This part carries a 200 W servo motor on its machine and holds the front bearing and shaft seal. From the mounting face, rearward positive, it needs a 50 h7 pilot to -3 mm, four M5 clearance holes on a 70 mm circle in a 60 mm square, a seal 17 x 25 x 3 from -1.5, and a bearing 17 x 35 x 10 from 3. A frame with a 54 H6 bore butts at 6 mm, drawn up by four M3 bolts at (17, 26.8) and its quarter turns, whose tips stop at 2 mm. A 2 mm dowel at (11, 27.5) stands 2.5 mm out of the frame. A plate with three M2.5 x 6 screws on a 41.6 mm circle clamps the bearing from behind. The bearing brings 408 N radially and up to 124 N axially. The frame joint and the shaft's exit must meet IP65; 50,000 are needed a year.

A bearing, a seal and a pilot have to share one axis, and 50,000 a year pays for a die. I cast it in A380 and turn the pilot, seats and spigot, leaving at least 0.2 mm of stock for that.

The bearing sits in a 40 mm boss, with 2.5 mm of wall round its seat. A pocket separates the boss from the spigot and avoids a thick lump of metal. Three ribs cross it and take the plate's M2.5 threads. The boss ends at 12.85 mm, so the bearing stands 0.15 mm proud and the plate clamps the ring, not the boss.

The spigot is 53.97 mm across and 3 mm long. Its 52.4 mm groove squeezes a 1 mm O-ring to 0.8 mm. A relief 30 mm across and 0.7 mm deep keeps the step off the bearing's shield. The M3 threads run through the 6 mm plate and give each bolt 4 mm of engagement.

The part in CadQuery (millimetres):

```python
"""Front flange."""

from math import cos, radians, sin, tan
import cadquery as cq

SQUARE, FLANGE_T, FLANGE_R = 60, 6, 4
PILOT_D, PILOT_H, PILOT_HOLE_D = 50, 3, 18.5
MOUNT_PCD, MOUNT_D = 70, 5.8
LEAD_IN, EDGE = 0.5, 0.3
TIE_SPOT = (17, 26.8)
M3 = 3
M25 = 2.5
SPIGOT_D, SPIGOT_L, SPIGOT_BORE = 53.97, 3, 49.2
O_GROOVE_D = 52.4
O_GROOVE_W = 1.4
O_GROOVE_IN = 0.7
DOWEL_SPOT = (11, 27.5)
DOWEL_HOLE_D = 2.1
DOWEL_HOLE_DEPTH = 3
STOCK, DRAFT_OUT, DRAFT_IN, ROOT_R = 0.4, 2, 3.5, 0.6
RIB_FOOT = (7.4, 7, 1.5)
FRONT_BEARING, FRONT_BEARING_AT = (17, 35, 10, 22.8), 3  # 6003-2Z/C3
HOUSING_FIT = 0.01
SEAL = (17, 25, 3)
SEAL_AT = -1.5
SHIELD_RELIEF_D, SHIELD_RELIEF = 30, 0.7
FRONT_BOSS_D = 40
POCKET_FLOOR = 2
RETAINER_AT = FRONT_BEARING_AT + FRONT_BEARING[2]
RETAINER_D = 48.6
RETAINER_PCD = 41.6
RETAINER_NIP = 0.15  # the bearing stands proud of its boss by more than its width strays
BOSS_AT = RETAINER_AT - RETAINER_NIP
TAP_DEPTH, TAP_DRILL_DEPTH = 5.5, 6.3
END_TAP_D = 5


def turned(point, angle):
    a = radians(angle)
    return (point[0] * cos(a) - point[1] * sin(a), point[0] * sin(a) + point[1] * cos(a))


def pattern(point, count):
    return [turned(point, k * 360 / count) for k in range(count)]


def lean(height, angle):
    return height * tan(radians(angle))


TIE_SPOTS = pattern(TIE_SPOT, 4)
MOUNT_SPOTS = pattern(turned((MOUNT_PCD / 2, 0), 45), 4)
RETAINER_SPOTS = pattern((RETAINER_PCD / 2, 0), 3)
PITCH = {M25: 0.45, M3: 0.5, END_TAP_D: 0.8}


def half_section(corners):
    """A face through corners (radius, z) or (radius, z, fillet), to revolve about z."""
    points = [c[:2] for c in corners]
    sketch = cq.Sketch().polygon(points + points[:1])
    for x, y, radius in (c for c in corners if len(c) == 3):
        sketch = sketch.vertices(cq.selectors.NearestToPointSelector((x, y, 0))).fillet(radius).reset()
    return cq.Workplane("XZ").placeSketch(sketch)


def inside_corners(solid):
    """The sharp edges at which the metal stands on three sides."""
    corners = []
    for edge in solid.Edges():
        middle = edge.positionAt(0.5)
        a, *b = [face.normalAt(middle) for face in edge.ancestors(solid, "Face").Faces()]
        if b and a.getAngle(b[0]) > radians(15) and solid.isInside(middle + (a - b[0]).normalized() * 0.05):
            corners.append(edge)
    return corners


def o_ring_groove(face, way):
    """Corners of a spigot that stands on a face: from its root, through the O-ring's groove, to its lead-in."""
    r, root = SPIGOT_D / 2, O_GROOVE_D / 2
    steps = [(r, 0), (r, O_GROOVE_IN), (root, O_GROOVE_IN), (root, O_GROOVE_IN + O_GROOVE_W), (r, O_GROOVE_IN + O_GROOVE_W), (r, SPIGOT_L - EDGE), (r - EDGE, SPIGOT_L)]
    return [(x, face + way * z) for x, z in steps]


def tapped_hole(d, depth=TAP_DEPTH, drilled=TAP_DRILL_DEPTH):
    """A blind tapped hole down from z = 0, with its drilled end."""
    core = (d - PITCH[d]) / 2
    return half_section([(0, 0), (d / 2, 0), (d / 2, -depth), (core, -depth), (core, -drilled), (0, -drilled - lean(core, 20))]).revolve()


def blind_hole(d, depth, point=140):
    """A plain hole down from z = 0, with the drill's point."""
    return half_section([(0, 0), (d / 2, 0), (d / 2, -depth), (0, -depth - lean(d / 2, 90 - point / 2))]).revolve()


def flange_casting():
    """The front flange as it leaves the die, which parts at the plate's rear face."""
    parting, top, nose = FLANGE_T + STOCK, BOSS_AT + STOCK, -PILOT_H - STOCK
    rim, shoulder, lip = parting + SPIGOT_L, FRONT_BEARING_AT + STOCK, SEAL_AT + STOCK
    pilot, spigot = PILOT_D / 2 + STOCK, SPIGOT_D / 2 + STOCK
    seat, seal, hole = (d / 2 - STOCK / 2 for d in (FRONT_BEARING[1], SEAL[1], PILOT_HOLE_D))
    plate = (
        cq.Workplane(cq.Plane((0, 0, parting), (1, 0, 0), (0, 0, -1)))
        .placeSketch(cq.Sketch().rect(SQUARE + 3 * STOCK, SQUARE + 3 * STOCK).vertices().fillet(FLANGE_R + STOCK).reset())
        .extrude(FLANGE_T + 2 * STOCK, taper=DRAFT_OUT)
        .cut(cq.Workplane().cylinder(4 * FLANGE_T, PILOT_D / 2))
    )
    body = half_section([
        (hole - lean(lip - nose, 2 * DRAFT_IN), nose), (pilot, nose), (pilot + lean(PILOT_H, DRAFT_IN), -STOCK), (spigot + lean(SPIGOT_L, DRAFT_IN), parting), (spigot, rim),
        (SPIGOT_BORE / 2, rim), (SPIGOT_BORE / 2 - lean(rim - POCKET_FLOOR, DRAFT_IN), POCKET_FLOOR, 1), (FRONT_BOSS_D / 2 + lean(top - POCKET_FLOOR, DRAFT_OUT), POCKET_FLOOR, 1),
        (FRONT_BOSS_D / 2, top), (seat, top), (seat - lean(top - shoulder, DRAFT_IN), shoulder, 0.8), (seal, shoulder), (seal - lean(shoulder - lip, 5), lip, 0.8), (hole, lip)]).revolve()
    # Three ribs carry the retainer's screws
    length, width, corner = RIB_FOOT
    rib = (
        cq.Workplane(origin=(0, 0, POCKET_FLOOR - 1))
        .placeSketch(cq.Sketch().rect(length, width).vertices().fillet(corner).reset())
        .extrude(top - POCKET_FLOOR + 1, taper=DRAFT_OUT)
        .val()
    )
    ribs = cq.Workplane().polarArray((FRONT_BOSS_D + SPIGOT_BORE) / 4, 0, 360, 3).eachpoint(lambda loc: rib.moved(loc))
    part = plate.union(body).union(ribs)
    return part.newObject(inside_corners(part.val())).fillet(ROOT_R)


casting, thread, dowel_hole = flange_casting(), tapped_hole(M25).val(), blind_hole(DOWEL_HOLE_D, DOWEL_HOLE_DEPTH)
pilot, seat, seal, hole = PILOT_D / 2, (FRONT_BEARING[1] + HOUSING_FIT) / 2, SEAL[1] / 2, PILOT_HOLE_D / 2
relief = FRONT_BEARING_AT - SHIELD_RELIEF

# Turned: pilot, faces, spigot, bearing seat and seal seat
turning = half_section([
    (hole, -PILOT_H), (pilot - LEAD_IN, -PILOT_H), (pilot, LEAD_IN - PILOT_H), (pilot, 0), (SQUARE, 0), (SQUARE, FLANGE_T), *o_ring_groove(FLANGE_T, 1),
    (RETAINER_D / 2, FLANGE_T + SPIGOT_L), (RETAINER_D / 2, BOSS_AT), (seat + LEAD_IN, BOSS_AT), (seat, BOSS_AT - LEAD_IN), (seat, FRONT_BEARING_AT),
    (SHIELD_RELIEF_D / 2, FRONT_BEARING_AT), (SHIELD_RELIEF_D / 2, relief), (seal + EDGE, relief), (seal, relief - LEAD_IN), (seal, SEAL_AT), (hole, SEAL_AT)]).revolve()
square = cq.Workplane().box(SQUARE, SQUARE, 4 * RETAINER_AT).edges("|Z").fillet(FLANGE_R)

part = (
    casting.intersect(turning)
    .intersect(square)
    .edges(cq.selectors.BoxSelector((-SQUARE, -SQUARE, -0.01), (SQUARE, SQUARE, 0.01)))
    .filter(lambda e: e.Center().Length > PILOT_D / 2)
    .chamfer(EDGE)
)

# Screw holes, countersunk from the front; y runs the other way on this plane
part = (
    part.copyWorkplane(cq.Workplane(cq.Plane((0, 0, 0), (1, 0, 0), (0, 0, -1))))
    .pushPoints([(x, -y) for x, y in MOUNT_SPOTS])
    .cskHole(MOUNT_D, MOUNT_D + EDGE, 90, FLANGE_T + 1)
    .pushPoints([(x, -y) for x, y in TIE_SPOTS])
    .cskHole(M3, M3 + 2 * EDGE, 90, FLANGE_T + 1)
)

threads = cq.Workplane(origin=(0, 0, BOSS_AT)).pushPoints(RETAINER_SPOTS).eachpoint(lambda loc: thread.moved(loc))
result = part.cut(threads).cut(dowel_hole.translate((*DOWEL_SPOT, FLANGE_T)))
```
